- Job: tie the two side walls of a robot's hollow leg together, hold up its cover under a pallet, and let cables through.
- Datum: y from the robot's centreline, z from the floor.
- Side walls: inner faces at y 332 and y 587.
- Floor plate at z 45; the cover's underside at z 172.
- A cable bundle passes at about y 385, z 144. It needs some 80 x 30 mm clear inside an edge trim that takes 2 mm all round.
- Load: up to 1,700 N from a pallet runner, spread over the top edge from y 370 to 550.
- Dry indoor use; 800 a year.

The four neighbours set the outline, 255 x 127 mm. What is left to choose is the thickness and the openings. It is a flat 5 mm plate of S355, laser-cut and welded in.

The cable window is 88 x 36 mm with 14 mm corners, which leaves 84 x 32 mm inside the trim. It lies high, so only a 10 mm bridge remains above it, and this is the weakest place. About 560 N of the runner's load falls on that bridge. Taken at the middle of an 88 mm span with fixed ends, it gives 560 x 88 / 8 = 6,160 N mm on a modulus of 83 mm³, or 74 MPa.

A second window, 114 x 84 mm with 27 mm corners, saves weight. A 19 mm web stays between the two windows, and 21 mm or more above and below the large one.

The model, in CadQuery:

```python
"""Leg rib, drawn lying flat: x here is the brief's y, y here is the brief's z, and the middle of the plate's thickness lies at z = 0."""

import cadquery as cq

HALF = 595
DECK = 175
LEG_IN = 321
SKIN_T = 2
TOP_T = 3
BASE_TOP = 45
WALL_TOP = DECK - TOP_T
WALL_T = 8
BEAM_T = 6
RIB_T = 5
SEAT_T = 3  # the rail's seat on each leg wall
WALL_IN = LEG_IN + SEAT_T
LEG_INSIDE = WALL_IN + WALL_T
BEAM_IN = HALF - SKIN_T - BEAM_T
RIB_WAY, RIB_WINDOW_AT, RIB_WINDOW = (385, 144), (505, 108), (114, 84, 27)  # the cable way and the lightening window of the leg ribs
TRIMS = {"Rib trim": (88, 36, 14, RIB_T)}


def window(point, wide, high, radius):
    """A cutter for a window with round corners."""
    return (
        cq.Workplane("XY", origin=(*point, 0))
        .box(wide, high, 2 * RIB_T)
        .edges("|Z")
        .fillet(radius)
    )


result = (
    cq.Workplane("XY", origin=(LEG_INSIDE, BASE_TOP, 0))
    .box(BEAM_IN - LEG_INSIDE, WALL_TOP - BASE_TOP, RIB_T, centered=(False, False, True))
    .cut(window(RIB_WAY, *TRIMS["Rib trim"][:3]))
    .cut(window(RIB_WINDOW_AT, *RIB_WINDOW))
)
```
